The plate you are designing locks a mains connector on the earth pin of a server's inlet. The pin passes through it. Tilted, the plate must bite; nearly upright, it must let go.

All heights are from the axis about which its foot rocks.

- Pin: 2 mm wide, 4 mm high, within 0.1 mm, with its centre at 7.3 mm.
- Foot seat: a slot 1.2 mm along the pin and 4.3 mm across. The room ends 1.3 mm below the axis. From 0.6 mm up the well is 5.9 mm wide.
- Slider: a slot 1.2 x 5.9 mm at 10.1 mm. A spring holds it 3.3 mm forward of upright, and the user can draw it back 3 mm. The ceiling is at 11.8 mm.

A pull of 100 N on the cord must tighten the bite, on dry metal. The plate is dropped in from above through the slider's slot and must fit only one way up. 200,000 a year.

The bite depends on thickness and hole together. With a plate of 1 mm and a hole 4.2 mm high, a 4.0 mm pin is caught at 9° of tilt, and pins of 4.1 and 3.9 mm at 5 and 12°. At rest the slider holds 18°, so every pin is gripped before the slider reaches its front stop. Drawn back, the plate stands 2° from upright, or 3° with the play in both slots, and frees them all.

At 9° the biting edges lie 1.6 mm apart along the pin. With a lever of 7.3 mm the plate locks itself from a friction of 1.6 / (2 x 7.3) = 0.11. An oily pin may fall below that.

Beside the hole 3.3 mm of width remains, at about 700 MPa under 100 N. Hence 420 stainless, blanked from strip and hardened. The hole is shaved after piercing, because a torn edge would bite unevenly.

The foot is 4 mm wide under a 5.6 mm body, so only that end enters the seat.

CAD program (CadQuery, mm):

```python
"""Lock plate."""

import cadquery as cq

PLATE_T, PLATE_W, PLATE_L, FOOT_W, FOOT_L = 1, 5.6, 11.6, 4, 1
BITE_W, BITE_H, BITE_R, BITE_Z = 2.3, 4.2, 0.2, 7.4


def mirrored(half):
    return [*half, *[(-y, z) for y, z in reversed(half)]]


PLATE_OUTLINE = mirrored([(FOOT_W / 2, -FOOT_L), (FOOT_W / 2, FOOT_L), (PLATE_W / 2, FOOT_L + 0.8), (PLATE_W / 2, PLATE_L)])

blank = (
    cq.Workplane("YZ")
    .workplane(offset=-PLATE_T / 2)
    .polyline(PLATE_OUTLINE)
    .close()
    .extrude(PLATE_T)
    .edges("|X")
    .fillet(PLATE_T / 2)
)

bite = (
    cq.Workplane("XY")
    .box(PLATE_T, BITE_W, BITE_H)
    .edges("|X")
    .fillet(BITE_R)
    .translate((0, 0, BITE_Z))
)

result = blank.cut(bite)
```
